Design the closure for the rear of a small air cylinder, which works at up to 10 bar. The block's opening, measured inward from the inner face of a 16 mm retaining ring, is 16 mm wide for 1 mm, then narrows to a 14 mm seat. An O-ring 11.5 x 1.5 seals it. A rubber pad 10 mm across stops against its inner face, 4.9 mm from the ring, with up to 390 N, and the air hole in the seat's wall begins 5.5 mm from the ring. It goes in by hand from outside, 3,000 times a year.

Air pushes outward on the 14 mm seat with 154 N at 10 bar, and the pad strikes with 390 N. Both end in the retaining ring, through a rim 15.9 mm across and 0.8 mm thick. At its root the rim sees at most (154 + 390)/(π x 13.96 x 0.8) = 16 MPa, so 6061-T6 is ample. The part is round and is turned from bar, then anodised.

The rim stays 0.2 mm off the floor of the mouth, so the ring alone sets its place. The disc is 13.96 mm across and stops at 4.9 mm, short of the air hole. Its groove, 11.6 mm across and 2 mm wide, squeezes the O-ring by 20%.

The inner face is plain, so the whole pad is backed.

CAD program (FreeCAD, mm):

```python
"""End cap. Its plain inner face backs the whole rear pad."""

import FreeCAD as App
import Part
from FreeCAD import Vector

BREAK = 0.3  # chamfer on the inner face's edge
CAP_SEAT = 14
CAP_D, CAP_L, CAP_EDGE = 13.96, 4.9, 0.2
RIM_D, RIM_T = 15.9, 0.8  # air holds the rim against its ring, 0.2 off the shoulder; a reversed cap stands out and takes no ring
CAP_GROOVE, CAP_GROOVE_AT, CAP_GROOVE_W = 11.6, 2.1, 2  # for an O-ring 11.5 x 1.5


def half_section(*points):
    """An outline of (radius, z) points, to be revolved about Z."""
    outline = [Vector(r, 0, z) for r, z in points]
    return Part.Face(Part.makePolygon(outline + outline[:1]))


def band(inner, outer, start, length):
    """The half section of a ring or a groove."""
    return half_section((inner / 2, start), (outer / 2, start), (outer / 2, start + length), (inner / 2, start + length))


def cap_disc():
    """The disc with its rim and O-ring groove."""
    r, rim = CAP_D / 2, RIM_D / 2
    section = half_section((0, 0), (rim - CAP_EDGE, 0), (rim, CAP_EDGE), (rim, RIM_T), (r, RIM_T), (r, CAP_L - BREAK), (r - BREAK, CAP_L), (0, CAP_L))
    disc = section.revolve(Vector(0, 0, 0), Vector(0, 0, 1), 360)
    groove = band(CAP_GROOVE, CAP_SEAT, CAP_GROOVE_AT, CAP_GROOVE_W).revolve(Vector(0, 0, 0), Vector(0, 0, 1), 360)
    return disc.cut(groove)


result = cap_disc()
Part.show(result)
```
